Crews fill a spraying drone's tank from cans and hoses in the field, and leaves, grit and undissolved lumps come along. A basket in the filler should catch them. Datum: the filler's mouth, depth measured into the tank.

- The filler's opening is 156 mm across, with a flat rim round it.
- The cap carries a ring seal whose inside is 176 mm across. The basket must stay inside it. The cap's underside closes 3.5 mm above the rim.
- The basket drops in loose, is held by the shut cap and lifts out by hand for rinsing.
- Round particles of 2.5 mm and more must not pass.
- It may reach up to 80 mm into the tank.
- When clogged it holds about 1 kg of liquid.
- Crop chemicals, sun while the cap is off. 300 a year.

Polypropylene resists the usual crop chemicals and moulds well in thin walls, so the basket is one injection moulding with no mesh to glue in or tear. Plain polypropylene turns brittle in the sun, so it must be a black, UV-stabilised grade.

It hangs by a flange 167 mm across. That rests on the rim and stays 4.5 mm inside the cap's seal all round. The flange stands 3 mm high, so the shut cap leaves it 0.5 mm: it can't jump out, and it can't keep the seal from closing.

Below, the wall tapers from 155 mm at the mouth to 128 mm at the floor, 62 mm down. The taper lets the basket drop in easily, and lets the moulding leave its tool without further draft. Walls are about 2 mm thick, ample for 10 N.

The openings are all in the floor, so they form in the direction in which the tool opens and need no slides. There are 36 outer and 14 inner radial slots, each 2 mm wide, with about 2,400 mm² of open area in all.

The part in CadQuery (millimetres):

```python
"""Strainer."""

import cadquery as cq

FILLER_BORE = 156
SEAL_FITTED = 3.5
STRAINER_FLANGE, STRAINER_RIM, STRAINER_H, STRAINER_FLOOR, STRAINER_WALL = 167, SEAL_FITTED - 0.5, 62, 128, 2


def half_section(points):
    """Radius and height of a round piece."""
    return cq.Workplane("XZ").polyline(points).close()


def strainer_section():
    r, floor, t = FILLER_BORE / 2 - 0.5, STRAINER_FLOOR / 2, STRAINER_WALL
    return [
        (0, -STRAINER_H),
        (floor, -STRAINER_H),
        (r, 0),
        (STRAINER_FLANGE / 2, 0),
        (STRAINER_FLANGE / 2, STRAINER_RIM),
        (r - t + 0.4, STRAINER_RIM),
        (floor - t + 0.4, t - STRAINER_H),
        (0, t - STRAINER_H),
    ]


floor, t = STRAINER_FLOOR / 2, STRAINER_WALL
strainer = half_section(strainer_section()).revolve(360, (0, 0, 0), (0, 1, 0))
slots = (
    cq.Workplane("XY", origin=(0, 0, -STRAINER_H))
    .polarArray(floor - 19, 0, 360, 36)
    .rect(26, 2)
    .polarArray(floor - 45, 0, 360, 14)
    .rect(18, 2)
    .extrude(t)
)

result = strainer.cut(slots)
```
